Two small servo motors in a robot's forearm each drive a toothed belt, and each needs a mount that lets a fitter set the belt's tension by about 1 mm either way. The motor is 40 mm square, with a 30 mm spigot 2.5 mm high and four M3 threads, 7 mm deep, on a 46 mm circle at its corners. It hangs between two cast lugs whose faces are level with its own. Each lug has an M4 thread 26 mm from the motor's axis, on a line square to the belt, in a recess 64 mm long on that line. The belt pulls with up to 50 N. Yearly need: 800.

A flat plate across the motor's face and both lugs does the job, so it is laser-cut from 3 mm DC01 and zinc plated. There is nothing to bend or machine. At 3 mm it is thicker than the spigot is high, and an M3 x 8 screw still has 5 mm of thread in the motor.

The outline follows the 40 mm motor and narrows into two ears, 63 mm over all, which fits the recess. Each ear has a slot 4.5 mm wide that runs along the belt and gives 1.5 mm either way. The fitter pulls the motor back and tightens two M4 screws, whose friction easily holds 50 N. The centre hole is 30.3 mm, so the spigot places the motor while the M3 screws go in.

CAD program (build123d, mm):

```python
"""Servo plate. Its slots set the belt's tension."""

import math
from collections import namedtuple
from build123d import *

Screw = namedtuple("Screw", "pitch clear head key")
METRIC = {3: Screw(0.5, 3.4, 5.5, 2.5), 4: Screw(0.7, 4.5, 7, 3), 5: Screw(0.8, 5.5, 8.5, 4), 6: Screw(1, 6.6, 10, 5), 10: Screw(1.5, 11, 16, 8)}


def polar(r, angle):
    return r * math.cos(math.radians(angle)), r * math.sin(math.radians(angle))


def circle_of(pcd, count, start=0):
    return [polar(pcd / 2, start + 360 * k / count) for k in range(count)]


SERVO = 40
SERVO_SPIGOT = 30
SERVO_HOLES = circle_of(46, 4, 45)
SERVO_PLATE_T = 3
SERVO_PLATE_H = 63
SERVO_LUGS = [(0, 26), (0, -26)]
UP = (Align.CENTER, Align.CENTER, Align.MIN)
CUT = Mode.SUBTRACT
ORIGIN = [(0, 0)]


def disc(d, z0, z1, at=ORIGIN, on=Pos(), mode=Mode.ADD):
    """Round bosses or holes from z0 to z1, at points of a face."""
    with Locations([on * Pos(*p, min(z0, z1)) for p in at]):
        Cylinder(d / 2, abs(z1 - z0), align=UP, mode=mode)


def hole(d, z0, z1, at=ORIGIN, on=Pos()):
    disc(d, z0, z1, at, on, CUT)


half, high = SERVO / 2, SERVO_PLATE_H / 2
with BuildPart() as plate:
    with BuildSketch() as outline:
        Polygon((half, -half), (half, half), (10, high), (-10, high), (-half, half), (-half, -half), (-10, -high), (10, -high), align=None)
        fillet(outline.vertices(), 2)
        with Locations(SERVO_LUGS):
            SlotCenterToCenter(3, METRIC[4].clear, mode=CUT)
    extrude(amount=SERVO_PLATE_T)
    hole(SERVO_SPIGOT + 0.3, 0, SERVO_PLATE_T)
    hole(METRIC[3].clear, 0, SERVO_PLATE_T, SERVO_HOLES)

result = plate.part
```
